The motor of a drone's rotor has a turning bell on top, and the propeller's hub is screwed to that bell. The shaft guides the bell; it passes on no drive torque.

Heights from the underside of the lower bearing:
- two 6001 bearings (12 x 28 x 8), at 0 to 8 and 23.5 to 31.5 mm;
- the bell's 12.00 mm bore, from 31.5 to 38 mm, then a recess 15.2 mm wide up to its top face at 39.5 mm;
- the hub on that face, with a 15.1 mm hole 2.5 mm deep, which must be centred.

Lift pulls the bell upward with up to 153 N, and the shaft must hold it down. Speed is up to 4,400 rpm. Spray mist reaches the motor. The motor must come apart for new bearings. 1,800 are needed each year.

Lift has to pass from the bell through the shaft into the lower bearing. A 15 mm head sits in the bell's recess and holds it down. At the other end, a groove 10 mm across takes a 1.2 mm clip under the lower bearing's inner ring. The hollow section at the groove has 50 mm², so 153 N gives 3 MPa. With the clip off, the motor comes apart.

The clip is 20 mm across and turns with the shaft, but the inner ring is only 17 mm across. Directly against the ring, the clip would reach 1.5 mm over the seal, which stands still, and could rub on it. So a stainless washer of 12 x 16 x 0.5 mm goes between clip and inner ring, and the groove starts 0.5 mm below the bearing to make room for it.

The head stands 2 mm above the bell and centres the hub, so bearings, bell and propeller share one turned piece. The journal is 12.00 mm for the bearings and grows to 12.04 mm in the bell, for a press fit.

A 6 mm bore right through takes away a quarter of the section but only 6% of the bending strength. Stainless 303 stands the mist and turns well from bar.

The model, in CadQuery:

```python
"""Motor shaft. Its head holds the bell down and centres the hub.

The underside of the lower bearing is at z = 14.5, not at 0.
"""

import cadquery as cq

LEAD_IN = 0.5
BEARING_BORE = 12
BEARING_W = 8
BEARINGS_Z = (14.5, 38)
BELL_TOP = 54
SHAFT_PRESS = 0.04
SHAFT_END, SHAFT_BORE, SHAFT_HEAD_D, SHAFT_HEAD, CLIP_GROOVE, CLIP_T = 10.5, 6, 15, 1.5, 10, 1.2  # DIN 6799
CLIP_WASHER = 0.5  # keeps the clip off the bearing's seal
HUB_PILOT = 2

BASE_HIGH = BEARINGS_Z[1] + BEARING_W
GROOVE_TOP = BEARINGS_Z[0] - CLIP_WASHER
SHAFT_TOP, GROOVE_Z = BELL_TOP + HUB_PILOT, GROOVE_TOP - CLIP_T - 0.05

r, p, h = BEARING_BORE / 2, (BEARING_BORE + SHAFT_PRESS) / 2, SHAFT_HEAD_D / 2
profile = [
    (0, SHAFT_END),
    (r - LEAD_IN, SHAFT_END),
    (r, SHAFT_END + LEAD_IN),
    (r, GROOVE_Z),
    (CLIP_GROOVE / 2, GROOVE_Z),
    (CLIP_GROOVE / 2, GROOVE_TOP),
    (r, GROOVE_TOP),
    (r, BASE_HIGH),
    (p, BASE_HIGH + LEAD_IN),
    (p, BELL_TOP - SHAFT_HEAD),
    (h, BELL_TOP - SHAFT_HEAD),
    (h, SHAFT_TOP - 0.3),
    (h - 0.3, SHAFT_TOP),
    (0, SHAFT_TOP),
]

result = (
    cq.Workplane("XZ")
    .polyline(profile)
    .close()
    .revolve(360, (0, 0), (0, 1))
    .faces(">Z")
    .workplane(origin=(0, 0, SHAFT_TOP))
    .hole(SHAFT_BORE)
)
```
